A long cover protects the table's drive on our glue dispenser. It has no support along its length, so something at each end must hold it up and shut the gap below it.

Take heights from the deck and widths from the drive's centre line. The cover is 122 mm wide and its top is at 32 mm. Its ends have M3 threads 57 mm to each side, at 28 mm. The bed under it ends in the same plane, with M4 threads 46.5 mm to each side, at 8 mm. The moving table passes overhead with its underside at 40 mm.

The cover weighs about 0.7 kg, and a hand may lean on its middle with 100 N. Glue drips are usual. We need 400 a year.

Each end carries half of the hand's load and half of the cover: 50 + 3.5 N, say 54 N, straight down in the plate's own plane. A flat plate is therefore enough. I laser-cut it from 3 mm 5052-H32 and anodise it.

It is as wide as the cover, 122 mm, and ends level with the cover's top at 32 mm, so the table clears it by 8 mm. The lower edge stays 0.3 mm above the deck, so the screws locate the plate and not the deck.

Two 4.5 mm holes take the M4 screws into the bed and two 3.4 mm holes the M3 screws into the cover. On the two M4 screws the plate bears 27 / (4 × 3) = 2.25 N/mm². The top corners are rounded to 2 mm, where hands pass.

The model, in OpenSCAD:

```openscad
// Y end plate. x runs through its thickness; z counts from 3 mm below the deck, so the deck lies at z = 3.

$fn = 96;

SIDES = [-1, 1];
CLEAR_3 = 3.4;
CLEAR_4 = 4.5;
PLANK_T = 14;
WEB = 11;
BED_SINK = PLANK_T - WEB;
Y_COVER_W = 122;
Y_COVER_TOP = 35;
Y_END_T = 3;
Y_END_LOW = [46.5, 11];
Y_END_HIGH = [57, 31];

LOW_R = 1;
TOP_R = 2;

module outline() {
    hull()
        for (s = SIDES) {
            translate([s * (Y_COVER_W / 2 - LOW_R), BED_SINK + 0.3 + LOW_R])
                circle(r = LOW_R);
            translate([s * (Y_COVER_W / 2 - TOP_R), Y_COVER_TOP - TOP_R])
                circle(r = TOP_R);
        }
}

// A hole on each side of the middle.
module holes(d, at) {
    for (s = SIDES)
        translate([s * at[0], at[1]])
            circle(d = d);
}

rotate([90, 0, 90])
    linear_extrude(height = Y_END_T, center = true)
        difference() {
            outline();
            holes(CLEAR_4, Y_END_LOW);
            holes(CLEAR_3, Y_END_HIGH);
        }
```
